A sheet-metal post with screen and sensors stands on the roof of a driverless truck and must come off in one piece for transport. Design its foot.

Coordinates: x rearwards, y from the centre line. The post is a welded box of 3 mm sheet, outside x 535 to 588 and y ±148. The roof is a 6 mm steel deck from x 507 to 620, with M6 threads at x 527 and 590, y ±172, and a cable window at x 544 to 578, y ±100. Ten leads with their plugs come up through it. Behind the post the mast's fixed top tie crosses the truck at x 600 to 620, 40 to 85 mm above the deck. A person may lean on the post with 300 N, 500 mm up, in any direction. One per truck, 150 a year, indoors.

The foot is a flat S235 plate, laser-cut, with the post welded on top. It measures 96 × 380 mm, which covers all four screws and stays within the deck. Its window repeats the deck's, so the leads meet no step. Its rear edge reaches 6 mm under the mast's tie, with 32 mm of height between them, so the post doesn't lift straight off: with the leads unplugged and the screws out, it is raised 20 mm, drawn 10 mm forward and only then lifted away.

The screws stand 24 mm outside the post's side walls, which leaves room for the weld, a 10 mm screw head and a key. That overhang sets the thickness. Leaning gives 150 N m; over the 63 mm between the rows that is 2.4 kN, or 1.2 kN a screw. With half the plate's width working, 1200 × 24 / (48 × 8² / 6) = 56 MPa at 8 mm.

The holes are 6.6 mm, loose enough to find the deck's threads after welding. A 14 mm screw passes the foot and fills the deck's thread.

The part in build123d (millimetres):

```python
"""Post foot."""

from build123d import *

SIDES = (-1, 1)  # left, right
CLEAR = {3: 3.4, 4: 4.5, 5: 5.5, 6: 6.6, 8: 9, 10: 11, 12: 13.5, 16: 17.5}  # ISO 273 clearance holes
POST_FOOT_T, POST_FOOT_X, POST_FOOT_HALF = 8, (510, 606), 190
POST_BOLTS = [(x, side * 172) for x in (527, 590) for side in SIDES]
POST_WINDOW = (544, 578, 100)  # x from, x to, half width


def pane(u0, u1, v0, v1, r=0, mode=Mode.ADD):
    """A rectangle between limits, in the open sketch."""
    with Locations(((u0 + u1) / 2, (v0 + v1) / 2)):
        if r:
            RectangleRounded(abs(u1 - u0), abs(v1 - v0), r, mode=mode)
        else:
            Rectangle(abs(u1 - u0), abs(v1 - v0), mode=mode)


def holes(points, d):
    with Locations(*points):
        Circle(d / 2, mode=Mode.SUBTRACT)


def post_window():
    x0, x1, half = POST_WINDOW
    pane(x0, x1, -half, half, 8, Mode.SUBTRACT)


with BuildPart() as foot:
    with BuildSketch():
        pane(*POST_FOOT_X, -POST_FOOT_HALF, POST_FOOT_HALF, 8)
        post_window()
        holes(POST_BOLTS, CLEAR[6])
    extrude(amount=POST_FOOT_T)

result = foot.part
```
